This is the first gear of a servo's reduction, fixed to the motor's plain 1.5 mm shaft. Heights count from the motor's front face. The shaft ends at 3.8 mm, and the case around it reaches 1.6 mm. The wheel to be driven has 29 teeth of module 0.3, pressure angle 20 degrees, profile shift -0.35, on an axis 5.85 mm away. Its 1 mm face lies from 2.5 to 3.5 mm. The motor stalls at 7.0 mN m, runs free at 22,200 rpm and reverses all the time. Grease is present. The ratio here should be 2.9:1. Build rate: 30,000 a year, fitted by hand at a bench.

A ratio of 2.9 against 29 teeth means ten teeth, and the centre distance asks for a shift of +0.35, which also relieves the undercut of so small a gear. The root is then 2.46 mm across, leaving 0.49 mm of metal around the shaft. With eight teeth it would be 0.19 mm, too thin to press.

Load is light: 7.0 mN m at a 1.5 mm pitch radius is 4.7 N. Brass carries that easily, and it turns and hobs quickly from bar.

The bore is 1.48 mm, so it presses on with 0.02 mm of interference and needs no flat or screw. I make the pinion 2 mm long although the wheel is only 1 mm wide. The extra length gives the press fit more grip, and the teeth overlap the wheel by 0.3 mm at the top and 0.7 below. It ends flush with the shaft.

The part in build123d (millimetres):

```python
"""Motor pinion. Z 0 is its lower end, 1.8 mm above the motor's front face.

The heights in PINION_Z, WHEEL_Z and PINS count from the servo's underside, where the motor's front face is at 19.4.
"""

import math
from build123d import *

LEAD_IN = 0.3
MOTOR_SHAFT_D = 1.5
PRESSURE_ANGLE = 20
SHIFT = 0.35
PIN_PLAY = 0.02
PINION_BACKLASH = 0.01
WHEEL_PRESS, PIN_PRESS = 0.06, 0.02
BORE_ALLOWANCE = (None, 0, 0, 0.01, 0.01)  # the last two pinions run on m6 dowels, and their wheels press their bores in
MODULE, LAST_MODULE = 0.3, 0.4
MESHES = (  # module, pinion's teeth, wheel's teeth, shift
    (MODULE, 10, 29, SHIFT),  # motor to first gear
    (MODULE, 13, 34, SHIFT),  # first to second
    (MODULE, 10, 32, SHIFT),  # second to third
    (MODULE, 14, 31, SHIFT),  # third to fourth
    (LAST_MODULE, 10, 38, SHIFT),  # fourth to output
)
PINION_Z = ((21.2, 23.2), (21.9, 25.2), (21.8, 25.2), (18.6, 23.8), (14.2, 21.5))  # motor, first to fourth gear
WHEEL_Z = (None, (21.9, 22.9), (24.2, 25.2), (21.9, 23.8), (18.7, 21.5), (14.3, 18.3))  # first to fourth gear, output; 0.4 apart where they overlap
STUB_D = (None, 4.2, 3.3, 4.5, 4.4)  # bores of the wheels, which sit on the pinions' shortened teeth
PINS = (None, (1.2, 7, 20.0), (1.2, 7, 20.0), (1.5, 12, 14.9), (2.0, 16, 10.9))  # diameter, length, lower end; a push fit at both ends


def polar(start, length, angle):
    return (start[0] + length * math.cos(math.radians(angle)), start[1] + length * math.sin(math.radians(angle)))


BASED = (Align.CENTER, Align.CENTER, Align.MIN)


def rounds(places, d, z0, z1, mode=Mode.ADD):
    """Plain round pads, or holes, between two heights."""
    with Locations(*[(x, y, min(z0, z1)) for x, y in places]):
        Cylinder(d / 2, abs(z1 - z0), align=BASED, mode=mode)


def tip_d(module, teeth, shift):
    return module * (teeth + 2 + 2 * shift)


def pinion_d(gear):
    module, teeth, _, shift = MESHES[gear]
    return tip_d(module, teeth, shift)


def gear_outline(module, teeth, shift, backlash):
    """Involute teeth, the first on +X."""
    pressure, pitch_r = math.radians(PRESSURE_ANGLE), module * teeth / 2
    base_r, root_r = pitch_r * math.cos(pressure), pitch_r - module * (1.25 - shift)
    tip_r = tip_d(module, teeth, shift) / 2
    thick = module * (math.pi / 2 + 2 * shift * math.tan(pressure)) - backlash

    def half(r):
        roll = math.acos(min(base_r / r, 1))
        return math.degrees(thick / (2 * pitch_r) + math.tan(pressure) - pressure - math.tan(roll) + roll)

    foot_r, step = max(base_r, root_r), 360 / teeth
    flank = (foot_r, (foot_r + tip_r) / 2, tip_r)
    with BuildSketch(mode=Mode.PRIVATE) as outline:
        with BuildLine():
            for k in range(teeth):
                for side in (-1, 1):
                    ThreePointArc(*[polar((0, 0), r, k * step + side * half(r)) for r in flank])
                    if foot_r > root_r:
                        Line(*[polar((0, 0), r, k * step + side * half(r)) for r in (root_r, foot_r)])
                ThreePointArc(*[polar((0, 0), tip_r, k * step + side * half(tip_r)) for side in (-1, 0, 1)])
                ThreePointArc(*[polar((0, 0), root_r, k * step + a) for a in (half(root_r), step / 2, step - half(root_r))])
        make_face()
    return outline.sketch


def pinion_bore(gear):
    return PINS[gear][0] + PIN_PLAY + BORE_ALLOWANCE[gear] if gear else MOTOR_SHAFT_D - PIN_PRESS


def stub_z(gear):
    """Where the wheel sits on its pinion, from the pinion's lower end."""
    return [z - PINION_Z[gear][0] for z in WHEEL_Z[gear]]


gear = 0

module, teeth, _, shift = MESHES[gear]
length = PINION_Z[gear][1] - PINION_Z[gear][0]
with BuildPart() as pinion:
    extrude(gear_outline(module, teeth, shift, PINION_BACKLASH), length)
    if gear:
        low, high = stub_z(gear)
        end, shoulder, way = (0, high, 1) if gear == 1 else (length, low, -1)
        stub_r, clear_r = (STUB_D[gear] + WHEEL_PRESS) / 2, pinion_d(gear)
        with BuildSketch(Plane.XZ):
            Polygon((stub_r - LEAD_IN / 2, end), (clear_r, end), (clear_r, shoulder), (stub_r, shoulder), (stub_r, end + way * LEAD_IN), align=None)
        revolve(axis=Axis.Z, mode=Mode.SUBTRACT)
    rounds([(0, 0)], pinion_bore(gear), 0, length, Mode.SUBTRACT)

result = pinion.part
```
